- Spreads a pump's trickle evenly over a mop cloth, from under a PC water box. 100,000 a year.
- Datum: the box's flat underside; x from the midline, y forward from the feed hole.
- Feed: a hole at x −83, y 0, 1.45 mm wide at the underside.
- Water must fall through four 5 mm holes in the mop's plate at x −87, −29, 29 and 87, y 8. The plate's top is 9.7 mm below the datum.
- Two pegs on the underside, 2.4 mm thick and 2 mm long, at x −74 and 74, y 4.
- Room: x ±94, from y −9 to 12.
- Tap water, some cleaner; the box is rinsed and set down by hand, on feet 5.7 mm high.
- All four holes should give the same flow, also at a slow drip.

Even flow needs equal ways, so the water first runs to the middle and is then halved twice. From there each of the four paths has the same 95 mm: 4, 58, 4 and 29. At a trickle, though, surface tension in the holes outweighs the lanes' resistance: a 1.1 mm hole can hold back 4 × 0.072 / 0.0011 = 260 Pa, while the lanes from the middle on take only about 47 Pa at 10 ml a minute in all. Equal ways alone don't ensure evenness, so it is to be tested over the pump's whole range, down to the slowest drip.

The part is a PC plate, 180 × 14 × 2.8 mm, moulded with open lanes 1.6 mm wide and 1.3 mm deep. The box's underside closes them. PC on PC bonds well, and 2.4 mm of land between parallel lanes leaves room for the glue.

The drip holes are 1.1 mm and end in small cones, 1.2 mm proud, so that drops let go there and don't creep along the plate. Their tips stay 5.7 mm above the mop's plate.

The peg by the feed sits in a round hole and places the part. The far one has a slot 3.7 mm long, which takes up differences in length.

The model, in CadQuery:

```python
"""Water manifold. The box's underside lies at z = 13.7, and the feed hole at y = -100; z points up."""

from math import radians, tan
import cadquery as cq

DRAFT = 1.0
GLUE = 0.1
BIN_Z = 13.7
NOZZLE_AT = (-83, -100)
LANE_PITCH, LANE, DRIP_PITCH, DRIP_D, MANIFOLD_T = 4, (1.6, 1.3), 58, 1.1, 2.8
LANES_Y = [NOZZLE_AT[1] + k * LANE_PITCH for k in range(3)]
DRIPS, MANIFOLD_PEGS = [(k * DRIP_PITCH, LANES_Y[2]) for k in (-1.5, -0.5, 0.5, 1.5)], [(x, LANES_Y[1]) for x in (-74, 74)]
MANIFOLD_PEG_D, MANIFOLD_SLOT_L = 2.4, 3.7


def lean(height, angle):
    return height * tan(radians(angle))


def make_water_manifold():
    """Glued under the water box, it halves the pump's flow twice in closed lanes of equal length, and meters it through four like holes."""
    feed, middle, last = LANES_Y
    top = cq.Workplane("XY", origin=(0, 0, BIN_Z))

    outline = cq.Sketch().rect(3 * DRIP_PITCH + 6, last - feed + 6).vertices().fillet(2)
    underside = cq.Plane(origin=(0, middle, BIN_Z), xDir=(1, 0, 0), normal=(0, 0, -1))
    manifold = cq.Workplane(underside).placeSketch(outline).extrude(MANIFOLD_T, taper=DRAFT)

    runs = [(NOZZLE_AT, (0, feed)), ((0, feed), (0, middle)), ((-DRIP_PITCH, middle), (DRIP_PITCH, middle)),
            *(((x, middle), (x, last)) for x in (-DRIP_PITCH, DRIP_PITCH)), DRIPS[:2], DRIPS[2:]]
    lanes = top.moveTo(*NOZZLE_AT).circle(1.3).extrude(-LANE[1])
    for (x0, y0), (x1, y1) in runs:
        length = max(x1 - x0, y1 - y0) + LANE[0]
        lane = (
            cq.Workplane("XY", origin=((x0 + x1) / 2, (y0 + y1) / 2, BIN_Z))
            .slot2D(length, LANE[0], 90 if y1 > y0 else 0)
            .extrude(-LANE[1])
        )
        lanes = lanes.union(lane)
    manifold = manifold.cut(lanes)

    for x, y in DRIPS:
        post = cq.Solid.makeCone(
            1.5, 1.5 - lean(1.2, 15), 1.2, cq.Vector(x, y, BIN_Z - MANIFOLD_T), cq.Vector(0, 0, -1)
        )
        manifold = manifold.union(cq.Workplane(obj=post))

    drips = top.pushPoints(DRIPS).circle(DRIP_D / 2).extrude(-MANIFOLD_T - 1.2)
    # the peg by the feed hole places it, the far one only clocks it
    peg_hole = top.pushPoints(MANIFOLD_PEGS[:1]).circle((MANIFOLD_PEG_D + GLUE) / 2).extrude(-MANIFOLD_T)
    peg_slot = top.pushPoints(MANIFOLD_PEGS[1:]).slot2D(MANIFOLD_SLOT_L, MANIFOLD_PEG_D + GLUE).extrude(-MANIFOLD_T)
    return manifold.cut(drips).cut(peg_hole).cut(peg_slot)


result = make_water_manifold()
```
